- Covers the dust bin of a floor robot; one finger opens it at each emptying. 100,000 a year.
- Datum: hinge axis, at mid-width.
- Opening in the deck: 62.8 mm to each side, 75.5 in front, 4.6 behind. Deck top 3.8 above the axis, underside 1.8 above.
- Hinge seats: slots 3.24 wide, open upward, 63.2 to 65.3 out on each side. The deck closes them from above.
- Catch: a downward face 3.0 below the axis, its edge 80.5 in front, in a finger dish 18 wide. Free room behind the edge to 73.5 in front, and 20 down.
- Closed, it can rest on a wall level with the axis, 72 to 73 in front. The bin reaches 0.2 below the axis.
- It must stay open just past upright. Stop posts at 57 to 64 out have their rear face 2.3 in front of the axis and their top 12.7 below it. A radius of 17 behind the axis is free there.
- Indoors, dusty.

The lid has to hinge, latch and stop itself, and one ABS moulding can do all three without a separate spring or pin.

It is a shallow tray, 125 x 79 mm and 3.8 deep, with a 1.8 top and 1.6 walls. That leaves 0.3 to the opening at the sides. The rear edge is rounded at 3.8 about the hinge axis, so it turns without striking the deck. Trunnions of 3 mm drop into the 3.24 slots.

The latch is a U-shaped spring 16 wide and about 1.2 thick, reaching 15 below the axis. The long U lets the front leg bend back under a finger. Its barb overlaps the catch by about 0.85.

Two tails run 16 behind the hinge. As the lid opens they swing down, overlap the posts by about 3 and stop it at 94 degrees.

Two lengthwise ribs stiffen the top and rest on the front wall when it is shut.

The model, in build123d:

```python
"""Lid. Heights are from the floor; the hinge axis lies at y = 27, z = 76.2, and the front is toward -y."""

from build123d import *

ADD = Mode.ADD
CUT = Mode.SUBTRACT
SIDES = (1, -1)  # left, right
DRAFT = 1
SHUT_DRAFT = 3  # of edges along which cavity and core shut on each other
WALL, THIN = 2, 1.6
HEIGHT = 80
DECK_Z = HEIGHT - WALL
BAY_REAR = 23.2
HINGE_Y = 27
HINGE_Z = 76.2
LID_X = 62.5
LID_FRONT = -48.2
TRUNNION_D = 3
TAIL_X = 58.9
TAIL_L = 16
LATCH_W = 16
LATCH_Y = -53
LATCH_Z = 61
DISH_Z = 73.2


def disc(d, x=0, y=0):
    return discs(d, [(x, y)])


def discs(d, points):
    with BuildSketch() as sketch:
        with Locations(*points):
            Circle(d / 2)
    return sketch.sketch


def rect(x0, x1, y0, y1, r=0):
    return poly([(x0, y0), (x1, y0), (x1, y1), (x0, y1)], r)


def poly(points, r=0):
    """A polygon with corner radius r; a third number gives one corner its own."""
    turn = sum(a[0] * b[1] - b[0] * a[1] for a, b in zip(points, points[1:] + points[:1]))
    with BuildSketch() as sketch:
        Polygon(*[p[:2] for p in (points if turn > 0 else points[::-1])], align=None)
        for p in points:
            if radius := p[2] if len(p) > 2 else r:
                fillet(sketch.vertices().sort_by_distance((p[0], p[1], 0))[0], radius)
    return sketch.sketch


def both(points):
    """A whole symmetric outline from its left half."""
    return points + [(-p[0], *p[1:]) for p in points[::-1]]


def placed(sketch, places):
    return Sketch([face for place in places for face in (place * sketch).faces()])


def sided(sketch):
    """A sketch on the left side, and its mirror image."""
    return placed(sketch, [Location(), Rot(0, 180, 0)])


def prism(sketch, z0, z1, draft=0):
    """The sketch at height z0, drawn up or down to z1, and narrower there by the draft."""
    way = Vector(0, 0, 1 if z1 > z0 else -1)
    with BuildPart():
        solids = extrude(Pos(0, 0, z0) * sketch, amount=abs(z1 - z0), dir=way, mode=Mode.PRIVATE).solids()
    if draft:
        walls = lambda solid: [face for face in solid.faces() if abs(face.normal_at().Z) < 0.5]
        solids = [solid.draft(walls(solid), Plane((0, 0, z0), z_dir=way), draft) for solid in solids]
    return Part(solids)


def rise(sketch, z0, z1, draft=0, mode=ADD):
    add(prism(sketch, z0, z1, draft).solids(), mode=mode)


def along_x(sketch, x0, x1, draft=0):
    """A sketch in (y, z), drawn out along x."""
    return Plane.YZ * prism(sketch, x0, x1, draft)


def with_mirror(shape):
    return [*shape.solids(), *shape.mirror(Plane.YZ).solids()]


def lid_plan(grow):
    return poly(both([(LID_X + grow, LID_FRONT - grow, 7 + grow), (LID_X + grow, HINGE_Y + HEIGHT - HINGE_Z + grow)]))


def latch_side():
    """A U spring; the barb on its free leg catches under the finger dish."""
    y0, y1, barb = LATCH_Y, LID_FRONT + 1.3, DISH_Z - 0.3
    return poly([(y1 + 0.1, DECK_Z), (y1 - 0.1, LATCH_Z, 2.2), (y0 + 1.3, LATCH_Z, 2.2), (y0 + 0.3, barb - 3), (y0 - 1.4, barb - 0.5), (y0 - 1.4, barb), (y0, barb), (y0 + 0.1, HEIGHT), (y0 + 1.2, HEIGHT),
                 (y0 + 1.35, barb - 1.5), (y0 + 2.4, LATCH_Z + 1.2, 1), (LID_FRONT - 0.25, LATCH_Z + 1.2, 1), (LID_FRONT - 0.05, DECK_Z)])


def latch_blade():
    return prism(rect(-LATCH_W / 2, LATCH_W / 2, LATCH_Y - 4, LID_FRONT + 4), HEIGHT, LATCH_Z - 1, SHUT_DRAFT)


r = HEIGHT - HINGE_Z
side = lambda wall: along_x(poly([(-60, HINGE_Z - 1), (HINGE_Y + r - wall, HINGE_Z - 1), (HINGE_Y + r - wall, HEIGHT - wall, r - wall), (-60, HEIGHT - wall)]), -70, 70)
with BuildPart() as lid:
    add(prism(lid_plan(0), HINGE_Z, HEIGHT, DRAFT) & side(0))
    add(prism(lid_plan(-THIN), HINGE_Z, HEIGHT, DRAFT) & side(1.8), mode=CUT)
    rise(sided(rect(29.4, 30.6, LID_FRONT + 1, BAY_REAR - 3)), DECK_Z + 0.5, HINGE_Z)
    knuckles = placed(rect(-0.8, 0.8, BAY_REAR - 12, 40), [Pos(s * x, 0) for x in (42, 47, 52, 57) for s in SIDES])
    add([rib & side(0.8) for rib in prism(knuckles, DECK_Z + 0.5, HINGE_Z).solids()])
    # Tails that swing down behind the stop posts and stop the open lid
    plan = rect(TAIL_X, LID_X - 0.1, HINGE_Y - 14, HINGE_Y + TAIL_L + 1)
    tail = along_x(Pos(HINGE_Y, HINGE_Z) * poly([(-13, 0), (-2, -5.1), (3, -5.1), (11.5, -1.5), (TAIL_L, -1.2), (TAIL_L, 1.4), (3, 1.4), (1, 2.5), (-13, 2.5)]), 50, 70)
    for end in (HEIGHT, HINGE_Z - 6):
        add(with_mirror(tail & prism(plan, HINGE_Z, end, DRAFT)))
    add(with_mirror(along_x(disc(TRUNNION_D, HINGE_Y, HINGE_Z), LID_X - THIN, LID_X + 3.5)))
    add(along_x(latch_side(), -LATCH_W, LATCH_W) & latch_blade())

result = lid.part
```
